This part fixes a servo motor to its machine and holds the front bearing. Distances run back from the flange face.

- Machine: spigot 80 j6, 3 mm forward; four 7 mm holes on a 100 mm circle; four M4 threads on a 65 mm circle; all at 45°. M6 heads need access from behind.
- Bearing: 52 mm outside, from 14 to 29 mm, with a DIN 472 clip (52 x 2) ahead of it.
- The finished rotor, 42.1 mm across, passes through from the front.
- Stator housing: meets this part at 50 mm with an 81.96 mm pilot, 5.5 mm long, carrying an O-ring of 1 mm cord.
- Four M5 screws at x ±24, y ±38.8 reach 10 mm into this part and pull 7.6 kN each when hot.
- The winding starts at 42 mm and is 77 mm across.
- Bearing load: 734 N radial, with 380 N axial toward the clip; 130 °C; IP54.
- Room: 90 mm square.
- The lathe holds 0.021 mm on 80 mm.
- 12,000 a year.

A round winding room inside a square body leaves corners up to 12 mm thick. Such lumps suit gravity die casting in A356 better than pressure casting.

The 7 mm flange has its corners cut to a 120 mm circle. Behind it the section is a cross, with 6.4 mm free round each mounting screw's axis for an M6 head.

The bearing sits in a 64 mm hub, tied to the outer wall by four tapered ribs, 8 to 10 mm wide. Its shoulder opens to 45 mm: the rotor passes with 1.45 mm per side, and 3.5 mm remains to stop the bearing's outer ring. The hub ends at 37 mm, 5 mm before the winding.

The 82 mm register is 6 mm deep, and its mouth flares to ease the O-ring in. The M5 threads are 13 mm deep for the screws' 10.

Spigot and bearing seat are turned in one chucking, so they run true to each other. The spigot's band is +0.012/-0.009 mm, 0.002 wider than j6, because the lathe holds no less.

CAD program (CadQuery, mm):

```python
"""Front shield."""

from math import cos, radians, sin, tan
import cadquery as cq

HOUSING_AT = 50
SHIELD_STOCK = 1
LONG_DRAFT = 0.75
DRAFT = 1.5
CORE_DRAFT = 1.7
PITCH = {3: 0.5, 4: 0.7, 5: 0.8}
TAP_DRILL = {3: 2.5, 4: 3.3, 5: 4.2}
MOUTH = 0.6  # a threaded hole's countersink is so much wider than the thread, a mounting hole's twice as much
FLANGE, FLANGE_T, FLANGE_CORNER_D, CORNER_EDGE = 89, 7, 120, 1
BOLT_CIRCLE, BOLT_HOLE = 100, 7
SPIGOT_D, SPIGOT_H, SPIGOT_EDGE, SPIGOT_ROOT_R = 80, 3, 0.6, 0.4
FACE_CIRCLE, FACE_THREAD = 65, 4
FACE_DEPTH = 8
BODY_W, BODY_H, BAR_W = 87, 88, 57
TOP_R, RELIEF_R, SIDE_R = 4.5, 7, 7.5
FLUTE_R, FLUTE_DEPTH, TOP_FLUTES = 1.5, 0.5, (19.7, 22.7)
SIDE_FLUTES = (16.5, 19.5)
FRONT_SWELL = 0.35  # the front shield's draft starts so much outside the housing's section
FRONT_REGISTER_D = 82
REGISTER_DEPTH = 6
RAMP_L = 1
RAMP_H = 0.35
TIE_X = 24
TIE_Y = 38.8
TIE_THREAD = 5
TIE_DEPTH = 13
FRONT_BEARING_AT = 14
FRONT_OD = 52
FRONT_W = 15
CLIP_GROOVE_D = 55
CLIP_GROOVE_W = 2.15
FRONT_SHOULDER_D, FRONT_HUB_D, FRONT_HUB_END = 45, 64, 37
FRONT_FLOOR, FRONT_ROOM_D, FRONT_RIB_W, RIB_R = 12, 78.4, 11, 1.5


def polar(r, angle):
    return r * cos(radians(angle)), r * sin(radians(angle))


def drop(length, angle):
    return length * tan(radians(angle))


TIES = [(i * TIE_X, j * TIE_Y) for i in (1, -1) for j in (1, -1)]
BOLTS = [polar(BOLT_CIRCLE / 2, a) for a in range(45, 360, 90)]
FACE_HOLES = [polar(FACE_CIRCLE / 2, a) for a in range(45, 360, 90)]


def corner_arcs(points):
    """For each corner (u, v) or (u, v, radius): its point, or the start, middle and end of its rounding."""
    arcs = []
    for before, corner, after in zip(points[-1:] + points[:-1], points, points[1:] + points[:1]):
        tip = cq.Vector(*corner[:2])
        back, ahead = (cq.Vector(*before[:2]) - tip).normalized(), (cq.Vector(*after[:2]) - tip).normalized()
        half = back.getAngle(ahead) / 2
        arcs.append([tip + back * (corner[2] / tan(half)), tip + (back + ahead).normalized() * (corner[2] * (1 / sin(half) - 1)),
                     tip + ahead * (corner[2] / tan(half))] if corner[2:] else [tip])
    return arcs


def outline(points, plane="XY"):
    """A closed wire through corners (u, v) or (u, v, radius)."""
    arcs = corner_arcs(points)
    wire = cq.Workplane(plane).moveTo(arcs[0][-1].x, arcs[0][-1].y)
    for arc in arcs[1:] + arcs[:1]:
        wire = wire.lineTo(arc[0].x, arc[0].y)
        if len(arc) == 3:
            wire = wire.threePointArc(arc[1], arc[2])
    return wire.close()


def half_section(points):
    """The outline of a round piece, from corners (r, z)."""
    return outline(points, "XZ")


def both_sides(right):
    return right + [(-p[0], *p[1:]) for p in reversed(right)]


def drill_depth(thread, depth):
    return depth + 3 * PITCH[thread]


def tapped_hole(thread, depth):
    """A countersunk, tapped hole that runs down from z = 0."""
    r, core, bottom = thread / 2, TAP_DRILL[thread] / 2, drill_depth(thread, depth)
    return half_section([(0, 0), (r + MOUTH / 2, 0), (r, -MOUTH / 2), (r, -depth), (core, -depth), (core, -bottom),
                         (0, -bottom - drop(core, 20))]).revolve().val()


def cylinder_cut(d, z0, z1):
    return cq.Workplane("XY", origin=(0, 0, z0)).circle(d / 2).extrude(z1 - z0)


def body_section(grow=0):
    x, y, bar = BODY_W / 2 + grow, BODY_H / 2 + grow, BAR_W / 2 + grow
    upper = [(x, bar, SIDE_R + grow), (bar, bar, RELIEF_R - grow), (bar, y, TOP_R + grow)]
    sunk = FLUTE_R - FLUTE_DEPTH
    flutes = [(i * u, j * (y + sunk)) for u in TOP_FLUTES for i in (1, -1) for j in (1, -1)]
    flutes += [(i * (x + sunk), j * v) for v in SIDE_FLUTES for i in (1, -1) for j in (1, -1)]
    return (
        cq.Sketch()
        .face(outline(both_sides([(u, -v, r) for u, v, r in reversed(upper)] + upper)).val())
        .push(flutes)
        .circle(FLUTE_R, mode="s")
        .reset()
        .clean()
    )


def front_shield_casting():
    stock = SHIELD_STOCK
    seat_end, back = FRONT_BEARING_AT + FRONT_W, HOUSING_AT + stock
    room, hub = FRONT_ROOM_D / 2, FRONT_HUB_D / 2
    # ribs from the hub to the wall, in line with the small threads, which end ahead of them
    ribs = (
        cq.Workplane("XY")
        .polarArray(FACE_CIRCLE / 2, 45, 360, 4)
        .rect(2 * FRONT_RIB_W, FRONT_RIB_W)
        .extrude(seat_end, taper=2 * DRAFT)
    )
    # the hub is cast as far as the joint face, where its riser stands
    pocket = (
        half_section([(hub - drop(back - FRONT_HUB_END, CORE_DRAFT), back), (room, back), (room - drop(back - FRONT_FLOOR, DRAFT), FRONT_FLOOR, 2),
                      (hub + drop(FRONT_HUB_END - FRONT_FLOOR, CORE_DRAFT), FRONT_FLOOR, 2)])
        .revolve()
        .cut(ribs)
        .edges(cq.selectors.BoxSelector((-FLANGE, -FLANGE, 0), (FLANGE, FLANGE, seat_end + 1), boundingbox=True))
        .fillet(RIB_R)
    )
    body = (
        cq.Workplane("XY")
        .placeSketch(*[body_section(FRONT_SWELL - drop(z - FLANGE_T, LONG_DRAFT)).moved(cq.Location(cq.Vector(0, 0, z)))
                       for z in (FLANGE_T, back)])
        .loft(ruled=True)
    )
    return (
        cq.Workplane("XY", origin=(0, 0, FLANGE_T))
        .rect(FLANGE, FLANGE)
        .extrude(-FLANGE_T - stock, taper=DRAFT + 0.5)
        .union(body)
        .union(cylinder_cut(SPIGOT_D + 2 * stock, -SPIGOT_H - stock, 0))
        .cut(pocket)
    )


r, bore, seat_end, corner = SPIGOT_D / 2, FRONT_OD / 2, FRONT_BEARING_AT + FRONT_W, FLANGE_CORNER_D / 2
# flange corners and face, spigot and bearing seat
turning = half_section([(FLANGE, 2 * FLANGE_T), (corner, 2 * FLANGE_T), (corner, CORNER_EDGE), (corner - CORNER_EDGE, 0),
                        (r, 0, SPIGOT_ROOT_R), (r, SPIGOT_EDGE - SPIGOT_H), (r - SPIGOT_EDGE, -SPIGOT_H), (bore + SPIGOT_EDGE, -SPIGOT_H),
                        (bore, SPIGOT_EDGE - SPIGOT_H), (bore, seat_end), (FRONT_SHOULDER_D / 2, seat_end), (FRONT_SHOULDER_D / 2, FRONT_HUB_END + 1),
                        (0, FRONT_HUB_END + 1), (0, -2 * SPIGOT_H), (FLANGE, -2 * SPIGOT_H)]).revolve()
# the joint face and the bore that takes a pilot
register = FRONT_REGISTER_D / 2
joint = half_section([(u, HOUSING_AT + v) for u, v in [(0, -REGISTER_DEPTH), (register, -REGISTER_DEPTH), (register, -RAMP_L),
                                                       (register + RAMP_H, 0), (FLANGE, 0), (FLANGE, 2), (0, 2)]]).revolve()
face_hole = tapped_hole(FACE_THREAD, FACE_DEPTH)
tie_hole = tapped_hole(TIE_THREAD, TIE_DEPTH)

shield = (
    front_shield_casting()
    .cut(turning)
    .cut(cylinder_cut(CLIP_GROOVE_D, FRONT_BEARING_AT - CLIP_GROOVE_W, FRONT_BEARING_AT))
    .cut(cylinder_cut(FRONT_HUB_D + 2, FRONT_HUB_END, HOUSING_AT))
    .cut(joint)
    .copyWorkplane(cq.Workplane("YX"))
    .pushPoints(BOLTS)
    .cskHole(BOLT_HOLE, BOLT_HOLE + 2 * MOUTH, 90, FLANGE_T)
    .copyWorkplane(cq.Workplane("YX", origin=(0, 0, -SPIGOT_H)))
    .pushPoints(FACE_HOLES)
    .cutEach(lambda loc: face_hole.moved(loc), True)
    .copyWorkplane(cq.Workplane("XY", origin=(0, 0, HOUSING_AT)))
    .pushPoints(TIES)
    .cutEach(lambda loc: tie_hole.moved(loc), True)
)

result = shield
```
